A bunch of feathers has to hang from a cord as a teaser that a cat chases, bites and pulls with up to 30 N. This part holds the two together. The quills are bound into a plug about 6.3 mm thick and 7 mm long, to be glued in. The cord is 1.8 mm braid, doubled into a loop, and its ends are tied in a knot about 5.6 mm across. The loop leaves at the end opposite the feathers, on the same axis. The whole teaser may weigh 4 g. One goes in each pack, 100,000 a year, and nothing sharp may face the cat's mouth.

A plain cup does both jobs. The cord loop is threaded out through a hole in its closed end, and the knot stays inside; then the quills are glued into the open mouth behind it. The hole is 3.8 mm: wide enough for two 1.8 mm strands side by side, too small for the 5.6 mm knot. The rounding of the hole's outer rim leaves 0.47 mm of the 1 mm wall straight. At 30 N that is sheared at 30 / (π × 3.8 × 0.47) = 5.3 MPa, which ABS carries easily.

The cup is 8.4 mm across and 14.7 mm long, so the knot has its own space beyond the 7 mm of glued quills. The glue sees about 30 / (π × 6.3 × 7) = 0.2 MPa.

It is moulded in ABS with 0.6° of draft inside and out, toward the mouth. A 3 mm radius rounds the closed end for the cat's teeth. Left square, two more edges would miss the brief: the outer rim of the open mouth, which faces the feathers that the cat bites, and the outer rim of the cord hole, where the cord rubs too. Both are rounded to 0.4 mm. The mould parts where the mouth's rounding begins, 0.4 mm from the rim.

The model, in CadQuery:

```python
"""Feather cap."""

import math
import cadquery as cq

CAP_D, CAP_LONG, CAP_WALL, CAP_HOLE_D, CAP_ROUND = 8.4, 15, 1, 3.8, 0.4


def slope(degrees):
    return math.tan(math.radians(degrees))


def cap_form(inset=0):
    r, long = CAP_D / 2 - inset, CAP_LONG - inset
    cone = cq.Solid.makeCone(r, r - long * slope(0.6), long)
    return cq.Workplane(obj=cone).edges(">Z").fillet(CAP_D / 2 - 1.2 - inset)


cord_hole = cq.Workplane("XY").circle(CAP_HOLE_D / 2).extrude(CAP_LONG)

result = (
    cap_form()
    .edges("<Z").fillet(CAP_ROUND)  # outer rim of the mouth
    .cut(cap_form(CAP_WALL))
    .cut(cord_hole)
    .edges(">Z").fillet(CAP_ROUND)  # outer rim of the cord hole; it leaves the cap 14.7 long
)
```
